We need a removable cover for the stern of a small indoor robot, one a year. With it off, a technician must reach the sockets of the circuit board below from above and behind.

Datum: floor, centre plane and the deck's rear edge, in mm. The body ends 96 back.

- Side walls: inner faces at ±93. Their foot flanges fill 69 to 93 out, 70 to 74 up.
- Hull rim: 70 up.
- Supports 156 up with M3 threads: at ±63.5, 7 back, and at ±82, 76 back. The deck's top is 159 up.
- Thread-forming screws, 2.9 × 9.5, through the 3 mm side walls: 89 back, 80 and 136 up.

The cover also holds a snap-in rocker switch for a 19.2 × 12.9 opening, a 5 mm light sensor facing up and a 5 mm status lamp. Let air through to the electronics. It carries no load but handling.

To open the stern from above and behind in one move, I join rear wall and rear deck into one L-shaped piece. Two separate panels would need a joint and more screws.

Both legs are 3 mm thick. The piece is 185.6 mm wide, which leaves 0.2 mm at each side wall, and its lower corners are cut away over the wall flanges. Two ribs, 6 mm deep, stiffen the top. Four clear holes there take the M3 screws. Four blocks behind the rear wall take thread-forming screws from the sides.

The switch opening is in the rear wall, beside nine slots of 3 × 36 mm for air. At a 19.2 mm opening the switch's clips want a panel of no more than about 1.25 mm, and behind the full 3 mm wall they could not spring out. So the wall's inner face is recessed 1.8 mm deep over 25 × 19 mm round the opening, which leaves 1.2 mm for the clips. Sensor and lamp sit in 5.2 mm holes in the top.

One cover a year does not justify a mould. I print it in PETG on its outer rear face, so that face is flat on the bed and the deck leg stands upright.

The part in FreeCAD (millimetres):

```python
"""Tail. Rear wall and rear deck in one: with it off, the main board's sockets and fuses lie open.

x runs right from the centre plane and z up from the floor; y runs back, with the deck's rear edge at 134.
"""

import FreeCAD as App
import Part
from FreeCAD import Vector

UP = (0, 0, 1)
RIGHT = (1, 0, 0)
CLEAR = 3.3
PILOT = 2.3
PLAY = 0.3
WALL = 3
PLATE = 4
HULL_TOP = 70
BODY_HALF = 96
BODY_REAR = 230
DECK_TOP = 159
BODY_INSIDE, DECK_UNDER = BODY_HALF - WALL, DECK_TOP - WALL
DECK_REAR = 134
SEAM = 0.2
WALL_SCREW_X = 73
TAIL_TOP_SCREWS = [(63.5, 141), (82, 210)]
TAIL_SCREWS = [(223, 136), (223, 80)]
LIGHT_SENSOR, STATUS_LAMP = (61, 196), (51, 200)
MAIN_SWITCH = (-50, 120)  # x, z in the tail


def seat(x, y, z, out):
    """A frame on a face: z points out of it, as a screw's head does."""
    return App.Placement(Vector(x, y, z), App.Rotation(Vector(0, 0, 1), Vector(*out)))


def pair(x, y, z, out):
    """A seat on the right and its twin on the left."""
    return [seat(x, y, z, out), seat(-x, y, z, (-out[0], out[1], out[2]))]


SEATS_TAIL_TOP = [s for at in TAIL_TOP_SCREWS for s in pair(*at, DECK_TOP, UP)]
SEATS_TAIL = [s for y, z in TAIL_SCREWS for s in pair(BODY_HALF, y, z, RIGHT)]


def block(x, y, z):
    """A box between three pairs of limits."""
    return Part.makeBox(*(abs(b - a) for a, b in (x, y, z)), Vector(min(x), min(y), min(z)))


def blocks(x, y, z):
    """The same on the right and on the left."""
    return [block((s * x[0], s * x[1]), y, z) for s in (1, -1)]


def bore(seats, d, depth):
    """A cylinder under each seat, down to depth."""
    cylinders = []
    for s in seats:
        cylinder = Part.makeCylinder(d / 2, depth, Vector(0, 0, -depth))
        cylinder.Placement = s
        cylinders.append(cylinder)
    return cylinders


def slot(x, z, length, width):
    """An upright slot through the rear wall, centred on x, z."""
    r = width / 2
    h = length / 2 - r
    y = BODY_REAR
    a, b = Vector(x + r, y, z + h), Vector(x - r, y, z + h)
    c, d = Vector(x - r, y, z - h), Vector(x + r, y, z - h)
    outline = Part.Wire([
        Part.Arc(a, Vector(x, y, z + h + r), b).toShape(),
        Part.LineSegment(b, c).toShape(),
        Part.Arc(c, Vector(x, y, z - h - r), d).toShape(),
        Part.LineSegment(d, a).toShape(),
    ])
    return Part.Face(outline).extrude(Vector(0, -WALL, 0))


half = BODY_INSIDE - SEAM
part = block((-half, half), (BODY_REAR - WALL, BODY_REAR), (HULL_TOP, DECK_TOP))
part = part.multiFuse(
    [block((-half, half), (DECK_REAR + SEAM, BODY_REAR), (DECK_UNDER, DECK_TOP))]
    + blocks((28.5, 31.5), (DECK_REAR + 2, BODY_REAR), (DECK_UNDER - 6, DECK_UNDER))  # ribs
)
part = part.cut(
    blocks((WALL_SCREW_X - 4 - PLAY, half), (DECK_REAR, BODY_REAR), (HULL_TOP, HULL_TOP + PLATE + SEAM))
)
for y, z in TAIL_SCREWS:
    part = part.multiFuse(blocks((half - 10, half), (y - 4.5, BODY_REAR), (z - 5, z + 5)))
part = part.removeSplitter()

cuts = bore(SEATS_TAIL, PILOT, 12)
cuts += bore(SEATS_TAIL_TOP, CLEAR, WALL)
cuts += bore([seat(*at, DECK_TOP, UP) for at in (LIGHT_SENSOR, STATUS_LAMP)], 5.2, WALL)
part = part.cut(cuts)

x, z = MAIN_SWITCH
part = part.cut(
    block((x - 9.6, x + 9.6), (BODY_REAR - WALL, BODY_REAR), (z - 6.45, z + 6.45))  # KCD1 rocker switch
)
part = part.cut([slot(20 + 8 * i, z, 36, 3) for i in range(-4, 5)])
part = part.cut(
    block((x - 12.5, x + 12.5), (BODY_REAR - WALL, BODY_REAR - 1.2), (z - 9.5, z + 9.5))  # leaves 1.2 for the switch's clips
)

result = part.removeSplitter()
Part.show(result)
```
